- Closes the underside of a round floor robot that crosses door sills; 50,000 a year.
- Datum: body axis, y toward the tail, heights over the floor. Keep 8 mm of ground clearance.
- Chassis bosses for 2.9 mm screws end at 13.5, at (24.5, -131), (0, 56), (±60, -105), (±90, -59), (±72, 12).
- Chassis dust chute, 47 x 27 inside, centred at y 22.4, ends at 13.5 and must seal. It leads down from the dust bin's door, and the emptying station seals on the underside round it.
- Battery, 0.4 kg, underside at 12.6, on a 1.5 mm foam pad; 160 N in a parcel drop.
- Two 5 mm trunnion pins, x ±89.6 to ±95, y 22, underside at 25, must not fall out.
- When the robot is lifted, the roller unit's lug, x ±20, comes to rest on the inner floor at 11.5, y -57 to -55.
- A sliding bumper strip passes above the rim at 19.
- Must pass: roller guard 196 x 54 at y -26; tyres, x ±105 to ±119, and their arms, out to ±140, which drop 25 mm; caster fork, 37 diameter, at y -119; side brushes at (±102, -96); mop pads, 120 diameter, at (±61, 88); four stair sensors, a carpet sensor and the speaker's sound.

This is a wide, shallow shell with many openings, so it is moulded in ABS and drawn straight down. The wall is 2.5 mm. Its inner floor lies 11.5 mm over the ground, which squeezes the battery's foam from 1.5 to 1.1 mm.

The underside is flat at 9 mm. From radius 132 it climbs at 21 degrees and gains 9 mm by the rim, so a sill meets a slope. The wall thins to 0.8 mm at the rim, which stops 0.2 mm under the bumper strip. Conical dishes make room for the brushes, and a 1.8 mm skirt stands round the mops.

Eight sunk seats take the screw heads. Seven heads are hidden; the one at (24.5, -131) lies where the slope begins and stands out of it by up to 0.9 mm, though no lower than 9.3 mm over the floor. In a drop the five round the battery hold it. Its middle, at y -78, lies 27 mm from the pair at y -105 and nearer the pair at y -59, which take about 160 x 27 / 46 / 2 = 47 N each. A collar, 2.4 mm wide, lies under the chassis' chute. The screw bosses end at the same 13.5 mm as the chute, so the screws could not press a collar of that height on it, and bare plastic leaks. The collar therefore ends at 12.5 mm and carries a glued ring of closed-cell foam, 1.5 mm thick, which the screws squeeze to 1 mm. Two posts end 0.2 mm under the trunnion pins and keep them in their seats. Four low ribs stiffen the strip behind the roller's opening.

The two side stair sensors, at (±149.5, -24), look through open notches 21 mm long, which run out through the rim. Closed slots would overrun the rim by 0.45 mm, cut it through over about 4 mm and leave a loose tongue 16 mm long and at most 2 mm wide. 3.8 mm of the cover stays inboard of the notches.

CAD program (CadQuery, mm):

```python
"""Bottom cover. Heights count from 2.5 mm over the floor: add 2.5 for the brief's."""

import math
import cadquery as cq


def polar(r, angle, about=(0, 0)):
    return about[0] + r * math.cos(math.radians(angle)), about[1] + r * math.sin(math.radians(angle))


def both(*spots):
    """Each spot and its mirror image across the robot's middle."""
    return [(side * x, y) for x, y in spots for side in SIDES]


WALL = 2.0
RIB = 1.4
DRAFT = 0.6
PLAY = 0.2
BIG = dict(d=2.9, head=5.5, high=2.4, pilot=2.3, clear=3.2, boss=6.4)  # thread-forming screw ST2.9
SIDES = (1, -1)  # left, right
BELLY_Z = 6.5
LIP_Z0 = 16.5
BELLY_R, BELLY_RIM, BELLY_SLOPE, BELLY_WALL = 132.0, 155.5, 21.0, 2.5
CASTER_AT, CASTER_WELL = (0.0, -119.0), 19.5
BRUSH_AT = (102.0, -96.0)
CLIFF_R, CLIFF_ANGLE, CLIFF_SLOT = 148.3, 21.0, (21.0, 6.5, 2.5)
CLIFFS = [((side * x, y), side * a) for x, y, a in ((*polar(CLIFF_R, CLIFF_ANGLE - 90), CLIFF_ANGLE), (149.5, -24, 90)) for side in SIDES]  # middle and heading
CARPET_AT = (-31.0, -109.0)
MOP_AT, PAD_D = (61.0, 88.0), 120.0
BELLY_SCREWS = [(24.5, -131), (0, 56), *both((60, -105), (90, -59), (72, 12))]
BELLY_SEAT = 9.2
PORT = dict(x=20.0, y0=18.3, y1=32.3)  # the bin's emptying port
WHEEL_M = 0.6
WHEEL_TEETH = (12, 38)
FINAL_M = 0.8
FINAL_TEETH = (17, 29)
WHEEL_STEP = WHEEL_M * sum(WHEEL_TEETH) / 2
ARM = 3 * WHEEL_STEP + FINAL_M * sum(FINAL_TEETH) / 2
PIVOT_Y = -55.2
AXLE_Y = PIVOT_Y + ARM  # the tyres' axle
WELL = dict(x0=103.3, x1=121.0, y0=-35.0, y1=AXLE_Y + 36.5, arm=AXLE_Y + 17, top=71.5)  # the chassis' walls round the tyre
ROLLER_Y = -26.0
FLOAT = dict(x0=89.6, x1=95.0, y=22.0, z=25.0, pin=5.0, swing=(-2.5, 3.8), lug=20.0, recess=1.2)
DOOR = dict(y=14.5, z=17.1, r=2.1, thick=1.6, seal=0.5, land=2.0, pin=40.0, lug=2.6, open=50.0)  # the station's suction draws it open
SPEAKER_AT = (-137.2, 43.5)
SPEAKER_HOLES = [SPEAKER_AT, *[polar(7, 60 * k, SPEAKER_AT) for k in range(6)]]  # through the chassis and the bottom cover
LEAN = math.tan(math.radians(DRAFT))


def outline(*corners):
    """A polygon; a third number rounds that corner."""
    points = [c[:2] for c in corners]
    sketch = cq.Sketch().polygon([*points, points[0]])
    for x, y, r in (c for c in corners if len(c) > 2 and c[2]):
        sketch = sketch.reset().vertices(cq.selectors.NearestToPointSelector((x, y, 0))).fillet(r)
    return sketch.reset()


def block(x0, x1, y0, y1, z0, z1, r=0, draft=0):
    """A block between two heights, with rounded upright edges or sides that lean in on the way up."""
    body = (
        cq.Workplane("XY", origin=((x0 + x1) / 2, (y0 + y1) / 2, z0))
        .rect(abs(x1 - x0), abs(y1 - y0))
        .extrude(z1 - z0, taper=draft)
    )
    return body.edges("|Z").fillet(r) if r else body


def discs(d, spots, z0, z1):
    return cq.Workplane("XY", origin=(0, 0, z0)).pushPoints(spots).circle(d / 2).extrude(z1 - z0)


def cones(d, spots, z0, z1):
    """Discs whose sides lean in by the draft on the way up."""
    cone = cq.Solid.makeCone(d / 2, d / 2 - (z1 - z0) * LEAN, z1 - z0, cq.Vector(0, 0, z0))
    return cq.Workplane("XY").pushPoints(spots).eachpoint(lambda loc: cone.moved(loc))


FAR = 200


def belly(lift=0.0):
    """All that lies above the underside, raised by lift."""
    rise = (FAR - BELLY_R) * math.tan(math.radians(BELLY_SLOPE))
    profile = outline((0, BELLY_Z + lift), (BELLY_R, BELLY_Z + lift, 20), (FAR, BELLY_Z + lift + rise), (FAR, 60), (0, 60))
    solid = cq.Workplane("XZ").placeSketch(profile).revolve(360, (0, 0, 0), (0, 1, 0))
    for x, y in both(BRUSH_AT):  # dishes for the brushes
        solid = solid.cut(cq.Workplane(obj=cq.Solid.makeCone(54, 18, 14, cq.Vector(x, y, lift))))
    return solid


def chute(z0, z1, by=0.0):
    """The shaft from the bin's door down to the underside, on which the station seals."""
    return block(-PORT["x"] - 3.5 - by, PORT["x"] + 3.5 + by, DOOR["y"] - 5.5 - by, PORT["y1"] + 3.5 + by, z0, z1, 4 + by)


top, inside = LIP_Z0 - PLAY, BELLY_Z + BELLY_WALL
lean = top * LEAN

# the plan, its sides leaning in on the way down
cover = (
    cq.Workplane(obj=cq.Solid.makeCone(BELLY_RIM - lean, BELLY_RIM, top))
    .cut(block(-FAR, FAR, MOP_AT[1] + 10, FAR, 0, top))
    .cut(cones(PAD_D + 4 + 2 * lean, both(MOP_AT), 0, top))
    .cut(block(-20, 20, MOP_AT[1] - 23 - lean, FAR, 0, top, draft=DRAFT))
)

# a skirt stays round the mops
hollow = (
    belly(BELLY_WALL)
    .cut(cones(PAD_D + 8, both(MOP_AT), 0, 30))
    .cut(block(-20, 20, MOP_AT[1] - 23 - WALL, MOP_AT[1], 0, 30, draft=DRAFT))
)
cover = cover.cut(hollow)

for s in SIDES:
    for y in (4.6, 17):  # ribs
        cover = cover.union(block(s * 26.5, s * 98, y, y + RIB, inside, inside + 3, draft=DRAFT))
    cover = cover.union(
        block(s * FLOAT["x0"], s * FLOAT["x1"], FLOAT["y"] - 1.3, FLOAT["y"] + 1.3, inside, FLOAT["z"] - FLOAT["pin"] / 2 - PLAY, draft=DRAFT)
    )
cover = cover.union(chute(inside, BELLY_SEAT + 0.8, WALL + 0.4))  # a collar 1 below the chassis' chute: a foam ring fills the gap
cover = cover.intersect(belly())

# sunk seats for screw heads: from the outer face to the seat, with a floor and a clearance hole
face, floor = BELLY_Z + 0.9, 1.8
mouth = BIG["head"] + 0.7 + 2 * (BELLY_SEAT - face) * LEAN
cover = (
    cover.union(cones(mouth + 3.2, BELLY_SCREWS, face + 1.0, BELLY_SEAT + floor))
    .cut(cones(mouth, BELLY_SCREWS, face - 0.01, BELLY_SEAT))
    .cut(discs(BIG["clear"], BELLY_SCREWS, BELLY_SEAT, BELLY_SEAT + floor))
    .cut(discs(BIG["head"] + 0.8, BELLY_SCREWS, 0, BELLY_Z + 1))
)

# openings for the wheels, roller, caster, brushes, carpet sensor, chute and speaker
wheel = outline(
    (103.5, WELL["y0"], 2),
    (120, WELL["y0"], 1),
    (120, -50, 2),
    (142.7, -50, 3),
    (142.7, AXLE_Y + 16, 5),
    (120.5, AXLE_Y + 16, 1),
    (120.5, AXLE_Y + 32.5, 2),
    (103.5, AXLE_Y + 32.5, 2),
)
wheel_well = cq.Workplane("XY").placeSketch(wheel).extrude(30)
cover = (
    cover.cut(wheel_well)
    .cut(wheel_well.mirror("YZ"))
    .cut(block(-100.5, 100.5, ROLLER_Y - 28.5, ROLLER_Y + 29.5, 0, 30, 3))
    .cut(discs(2 * CASTER_WELL, [CASTER_AT], 0, 30))
    .cut(discs(24, both(BRUSH_AT), 0, 30))
    .cut(discs(11, [CARPET_AT], 0, 30))
    .cut(chute(0, 30))
    .cut(discs(3, SPEAKER_HOLES, 0, 30))
)

long, wide, r = CLIFF_SLOT
for (x, y), a in CLIFFS[:2]:
    slot = block(-long / 2, long / 2, -wide / 2, wide / 2, 0, 30, r)
    cover = cover.cut(slot.rotate((0, 0, 0), (0, 0, 1), a).translate((x, y, 0)))

# the slots of the two side sensors, run out through the rim
for (x, y), _ in CLIFFS[2:]:
    cover = cover.cut(block(x - math.copysign(wide / 2, x), math.copysign(FAR, x), y - long / 2, y + long / 2, 0, 30, r))

result = cover
```
